- Top of a prosthetic knee: carries the thigh socket and tips 20° on springs at heel strike.
- Datum: hinge axis, mid-width.
- Hinge: an eye 16.8 mm wide and 18 mm across, between two flanged bushes, 10 mm inside, 12 mm outside, 7 long, flange 18 × 1. An M4 set screw in the eye's crown is tightened from above.
- Springs: 26 mm across, centred 22, 26 or 30 mm behind. A steel rocker's two rounded feet push up at 10.8 mm above, 5 to 11 mm off centre.
- Rest: a web 16.8 mm wide, top 3 mm above, 10 to 26 mm ahead.
- Stop at 20°: the plate's rear lands on a face that slopes 20° down to the rear, 36 to 41 mm behind, 13 to 15 mm below.
- Socket: flange 58 × 31 mm on a face 16 mm above, centred 33 mm ahead, held by a T-nut (13.4 × 4.2 mm body, 7.7 mm rib); shifts 8 mm each way.
- Loads: springs 3.1 kN, weight 900 N, side bending 45 N m.
- Outdoors. 50 a year.

The plate is a lever: at heel strike the wearer's moment presses its rear down on the springs, while the hinge holds it down ahead of them. It is milled from 7075-T6, because the peak stress is estimated at 280 MPa, still to be tested.

At 31 mm wide, it leaves two ears of 6 mm beside the eye. The bushes then stand 24 mm apart and see (1,550 + 45,000/24)/70 = 49 MPa.

The spring pocket is 26.6 mm wide and open at the rear, so its end can't rub the coils. The roof is 4 mm thick, with a 1 mm radius to its walls. Three pairs of grooves, 0.8 mm deep, locate the rocker's feet near those walls, where the roof bends least.

The T-slot is 8 mm at its neck and 14 mm inside, open at the front. Its floor opens into the hinge fork, and a key reaches the eye's set screw that way. A lug under the plate lands on the web.

The part in CadQuery (millimetres):

```python
"""Head plate. x points to the rear and z up; the origin lies mid-width, 37 mm ahead of the hinge axis and 15 mm below it."""

import math

import cadquery as cq

LEAD_IN = 0.4
STANCE_AT = (37, 15)  # the hinge axis, as (x, z)
LINK_W = 31
EYE_W = 16.8
WEB_FRONT = 11
WEB_TOP = 18
STEP_R = 2.6
TAIL_R = 2
RAIL_FRONT, RAIL_REAR, RAIL_BOTTOM, RAIL_TOP, RAIL_R, RAIL_STEP = -35, 47, 21, 31, 2, 1.5
LUG_FRONT, LUG_ROOT_R, EAR_LOBE_R, EAR_ROOT_R = 21.5, 8, 10, 8
UPPER_TAIL_TOP, UPPER_TAIL_END, UPPER_POCKET_FLOOR, ROOF_R = 29, 79, 25, 1  # the pocket is open at the rear, or its end would rub the coils
STANCE_BUSH, STANCE_FLANGE = (10, 12, 7), (18, 1)
FORK_W, FORK_FRONT, FORK_END = EYE_W + 2 * STANCE_FLANGE[1] + 0.2, 26, 54
LEVER_ARMS = (22, 26, 30)  # for wearers of 50, 70 and 90 kg; each grows by 2 mm over the stroke
OUTER_SPRING = (26, 4.9, 3.1, 37.7)
POCKET_W = OUTER_SPRING[0] + 0.6
GROOVE_R = 2
GROOVE_DEPTH = 0.8
GROOVE_Y = (5, 11.2)
NECK_W, NECK_H, TEE_W, TEE_H, HEAD_SLOT_END, HEAD_NECK_END = 8, 2.5, 14, 4.5, 40, 45


def rounded(body, corners):
    """Rounds the edges along y at the corners (x, z, radius) of the body."""
    for x, z, radius in corners:
        body = body.edges("|Y").edges(cq.selectors.NearestToPointSelector((x, 0, z))).fillet(radius)
    return body


def bore_along_y(at, d, width):
    """A through bore with a lead-in at both mouths."""
    r, w = d / 2, width / 2
    return (
        cq.Workplane("XY", origin=(at[0], 0, at[1]))
        .polyline([(0, -w), (r + LEAD_IN, -w), (r, LEAD_IN - w), (r, w - LEAD_IN), (r + LEAD_IN, w), (0, w)])
        .close()
        .revolve(360, (0, 0, 0), (0, 1, 0))
    )


def tee_slot(mouth_z, way):
    """The T-slot's section in y and z; way is the direction from its mouth into the metal."""
    half = [(NECK_W / 2, mouth_z), (NECK_W / 2, mouth_z + way * NECK_H), (TEE_W / 2, mouth_z + way * NECK_H), (TEE_W / 2, mouth_z + way * (NECK_H + TEE_H))]
    return half + [(-y, z) for y, z in reversed(half)]


def spring_pocket(height):
    """The pocket in which the stance springs are shifted; it runs out of the tail's end."""
    first = STANCE_AT[0] + LEVER_ARMS[0]
    last = UPPER_TAIL_END + STEP_R
    return cq.Workplane("XY", origin=((first + last) / 2, 0, 0)).slot2D(last - first + POCKET_W, POCKET_W).extrude(height)


SPRING_PLACES = [(STANCE_AT[0] + arm, 0) for arm in LEVER_ARMS]


def fork_pocket(front, height):
    """The room for the web and the eye."""
    return (
        cq.Workplane("XY", origin=((front + FORK_END) / 2, 0, 0))
        .box(FORK_END - front, FORK_W, height, centered=(True, True, False))
        .edges("|Z")
        .fillet(STEP_R)
    )


def spring_groove(px, py):
    """A round-ended groove along y in the pocket's roof."""
    a = (GROOVE_Y[1] - GROOVE_Y[0]) / 2
    s = GROOVE_R * math.sqrt(0.5)
    return (
        cq.Workplane("XY", origin=(px, py, UPPER_POCKET_FLOOR + GROOVE_DEPTH - GROOVE_R))
        .moveTo(0, -a - GROOVE_R)
        .threePointArc((s, -a - s), (GROOVE_R, -a))
        .lineTo(GROOVE_R, a)
        .threePointArc((s, a + s), (0, a + GROOVE_R))
        .close()
        .revolve(360, (0, 0, 0), (0, 1, 0))
    )


x, z = STANCE_AT
corners = [
    (RAIL_FRONT, RAIL_TOP, RAIL_R), (RAIL_FRONT, RAIL_BOTTOM, RAIL_R), (0, RAIL_BOTTOM, 20), (WEB_FRONT, WEB_TOP), (LUG_FRONT, WEB_TOP, LUG_ROOT_R), (LUG_FRONT, z - EAR_LOBE_R, RAIL_R),
    (x, z - EAR_LOBE_R), (x, z), (UPPER_TAIL_END, z, TAIL_R), (UPPER_TAIL_END, UPPER_TAIL_TOP, TAIL_R), (RAIL_REAR + RAIL_STEP, UPPER_TAIL_TOP, STEP_R), (RAIL_REAR, RAIL_TOP, RAIL_R)]
side = cq.Workplane("XZ", origin=(0, LINK_W / 2, 0))
head = side.polyline([c[:2] for c in corners]).close().extrude(LINK_W)
head = head.union(side.moveTo(x, z).circle(EAR_LOBE_R).extrude(LINK_W))
head = rounded(head, [c for c in corners if len(c) == 3] + [(x + EAR_LOBE_R, z, EAR_ROOT_R)])

# the T-slot, its round end and the longer neck
head = head.cut(cq.Workplane("YZ", origin=(RAIL_FRONT, 0, 0)).polyline(tee_slot(RAIL_TOP, -1)).close().extrude(HEAD_SLOT_END - RAIL_FRONT))
head = head.cut(cq.Workplane("XY", origin=(HEAD_SLOT_END, 0, RAIL_TOP - NECK_H)).circle(TEE_W / 2).extrude(-TEE_H))
head = head.cut(
    cq.Workplane("XY", origin=(HEAD_SLOT_END, 0, RAIL_TOP))
    .slot2D(2 * (HEAD_NECK_END - HEAD_SLOT_END) + NECK_W, NECK_W)
    .extrude(-NECK_H)
)

# the pockets, with a radius between the upper one's walls and its roof
head = head.cut(fork_pocket(WEB_FRONT, WEB_TOP))
pocket = fork_pocket(FORK_FRONT, UPPER_POCKET_FLOOR).union(spring_pocket(UPPER_POCKET_FLOOR))
head = head.cut(pocket.faces(">Z").edges().fillet(ROOF_R))

for px, _ in SPRING_PLACES:
    for way in (-1, 1):
        head = head.cut(spring_groove(px, way * sum(GROOVE_Y) / 2))
head = head.cut(bore_along_y(STANCE_AT, STANCE_BUSH[1], LINK_W))

result = head
```
